- Job: hold up the wrist end of a folded robot arm, which is lowered onto it from above without tools and must not be scratched.
- Datum: middle of the post's top face, z up. That face is 13 mm (x) by 30 mm (y), with M3 screws from below at y = ±11 that reach 6 mm above it.
- What rests here: a coated aluminium cup, 65 mm across, with its axis along y at x = 2.7, z = 58. Its wall is overhead from about y = 7 to 36.
- Keep clear: a motor 22 mm across on the same axis runs over the whole post, with a flat cable out to 21 mm from the axis.
- Load: at most 150 N down, if the elbow's drive pushes.
- Indoors. 2 needed a year.

Acetal won't mark the coated cup, and it mills cleanly from a block. The load is low: 150 N on at least 11 × 5 mm of seat is under 3 MPa.

The cup is only overhead at the back of the post, so the seat is a tooth there. It is 20 mm wide at the root and 12 mm at the tip. Its top is hollowed to the cup's 32.5 mm radius, with the low point 25.5 mm above the post. The front of the tooth slopes down at 45°.

In front stands a 12 mm thick plate, 41 mm wide, with two horns 24 mm high and a 19 mm radius round between them. The motor's underside is at z = 47, so the horns stay about 23 mm below it.

Two M3 threads, 7 mm deep, take the screws from below. They need only light tightening in acetal.

The model, in OpenSCAD:

```openscad
// Wrist saddle. The stowed wrist fitting lies in the hollow of its tooth; the two horns stand clear under the wrist's motor.

$fn = 192;
eps = 0.01;

M3_PITCH = 0.5;  // ISO 261 coarse thread
M3_CORE = 2.5;
RUN_OUT = 3;  // pitches that a blind hole is drilled beyond its thread

MEDIUM_LENGTH = 46;  // mounting face to output face
UPPER_ARM = 655;
FOREARM = 540;
SHOULDER_REACH = 41;  // from each face to where the axes cross
WRIST_FITTING_D = 65;
PEDESTAL_H = 109;
TALL_AT = [113.5, -112];  // the face that carries the post, set where the wrist comes down
POST_TOP = 135;
POST_HEAD = 30;
SADDLE_THREAD = 7;
SADDLE_SCREWS = [[0, -11], [0, 11]];
SADDLE_W = 41;
SADDLE_T = 12;
SADDLE_SIDE = 18;
SADDLE_EDGE = 1.5;
// the round between the horns: its radius, centre and lead-in
HORN_AT = 15;
HORN_H = 25;
HORN_R = 19;
HORN_Z = 35;
HORN_LEAD = 6;
TOOTH = [20, 11];  // width at the root and at the tip
TOOTH_ROOT = 15;
TOOTH_SEAT = 25.5;
TOOTH_RAMP = 10;
LOW_H = 22;
LOW_SEAT = [13.5, 69];
// of their axes, over the table
ELBOW_Z = LOW_H + LOW_SEAT[1];
WRIST_Z = POST_TOP + TOOTH_SEAT + WRIST_FITTING_D / 2;
DIP = asin((PEDESTAL_H + MEDIUM_LENGTH + SHOULDER_REACH - ELBOW_Z) / UPPER_ARM);
RISE = asin((WRIST_Z - ELBOW_Z) / FOREARM);
WRIST_X = UPPER_ARM * cos(DIP) - FOREARM * cos(RISE);

half = SADDLE_W / 2;
front = -POST_HEAD / 2;
root = TOOTH[0];
tip = TOOTH[1];

// A blind M3 thread that goes up from z = 0, with the core hole that runs on beyond it.
module tapped(depth) {
    translate([0, 0, -eps]) {
        cylinder(d = 3, h = depth + eps);
        cylinder(d = M3_CORE, h = depth + RUN_OUT * M3_PITCH + eps);
    }
}

// The round between the horns, with its lead-in at the front.
module funnel() {
    translate([0, front, HORN_Z])
        rotate([-90, 0, 0])
            rotate_extrude()
                polygon([
                    [0, -eps], [HORN_R + HORN_LEAD + eps, -eps], [HORN_R, HORN_LEAD],
                    [HORN_R, SADDLE_T + eps], [0, SADDLE_T + eps]
                ]);
}

module horns() {
    difference() {
        translate([0, front + SADDLE_T, 0])
            rotate([90, 0, 0])
                linear_extrude(SADDLE_T)
                    polygon([
                        [-half, 0], [half, 0], [half, SADDLE_SIDE],
                        [HORN_AT, HORN_H], [-HORN_AT, HORN_H], [-half, SADDLE_SIDE]
                    ]);
        // chamfers of the upright front edges
        for (x = [-half, half])
            translate([x, front, -eps])
                cylinder(r = SADDLE_EDGE, h = HORN_H, $fn = 4);
        funnel();
    }
}

module tooth() {
    difference() {
        translate([0, POST_HEAD / 2, 0])
            rotate([90, 0, 0])
                linear_extrude(POST_HEAD - SADDLE_T + eps)
                    difference() {
                        polygon([
                            [-root / 2, 0], [root / 2, 0], [root / 2, TOOTH_ROOT],
                            [tip / 2, TOOTH_SEAT + 2], [-tip / 2, TOOTH_SEAT + 2], [-root / 2, TOOTH_ROOT]
                        ]);
                        translate([WRIST_X - TALL_AT[0], WRIST_Z - POST_TOP])
                            circle(d = WRIST_FITTING_D);
                    }
        // ramp up from the round
        translate([0, front + SADDLE_T - 2 * eps, HORN_Z])
            rotate([-90, 0, 0])
                cylinder(r1 = HORN_R - 0.5 + 2 * eps, r2 = HORN_R - 0.5 - TOOTH_RAMP, h = TOOTH_RAMP + 2 * eps);
    }
}

difference() {
    union() {
        horns();
        tooth();
    }
    for (at = SADDLE_SCREWS)
        translate(at)
            tapped(SADDLE_THREAD);
}
```
